An equipment box on a greenhouse robot draws its cooling air through an opening in its side wall, 140 mm long and 46 mm high. This part covers the opening from outside and lets the air through, while a foam filter sits behind it. From the opening's centre, the wall has M3 threads at ±79 mm along and ±22 mm up. A 60 mm fan elsewhere in the box pulls the air; its own clear ring is about 1,900 mm². Fingers must stay out, and the box is rated IP22. The part has to come off with a screwdriver. Production is 300 a year.

The inlet should be wider than the fan's own ring. I cut 14 slots of 68 × 3 mm, in seven rows of two. Together they open about 2,830 mm², half as much again as the fan's ring, which leaves a margin for the filter's drag.

The 3 mm width is far below the 12.5 mm that IP2X allows, so fingers stay out. The rows are 7 mm apart, leaving 4 mm bars, and a 4 mm bridge in the middle halves their free length, so they bend less when pushed.

The plate measures 170 × 60 mm and overlaps the opening by 15 mm at each end and 7 mm above and below. That gives room for the four M3 screws. It is flat 1.5 mm 5052, laser cut in one pass. Tumbling takes the burr off the slots, and powder coating finishes it.

CAD program (CadQuery, mm):

```python
"""Vent plate, drawn where it sits on the robot: y runs along the wall, z is up, and the opening's centre is at (-150, 30, 416), on the wall's outer face."""

import cadquery as cq

BOX_W = 300
SKIN = 1.5
VENT_Y, VENT_Z, VENT_L, VENT_H, VENT_ROWS, VENT_PITCH = 30, 416, 170, 60, 7, 7
CLEAR = {3: 3.4, 4: 4.5, 5: 5.5}

VENT_OPEN = (VENT_L - 30, VENT_H - 14)

vent = (
    cq.Workplane("YZ", origin=(-BOX_W / 2, VENT_Y, VENT_Z))
    .rect(VENT_L, VENT_H)
    .extrude(-SKIN)
    .edges("|X")
    .fillet(3)
    .rarray(VENT_OPEN[0] / 2 + 2, VENT_PITCH, 2, VENT_ROWS)
    .slot2D(VENT_OPEN[0] / 2 - 2, 3)
    .cutBlind(-SKIN)
    .rarray(VENT_L - 2 * 6, VENT_H - 2 * 8, 2, 2)
    .circle(CLEAR[3] / 2)
    .cutBlind(-SKIN)
)

result = vent
```
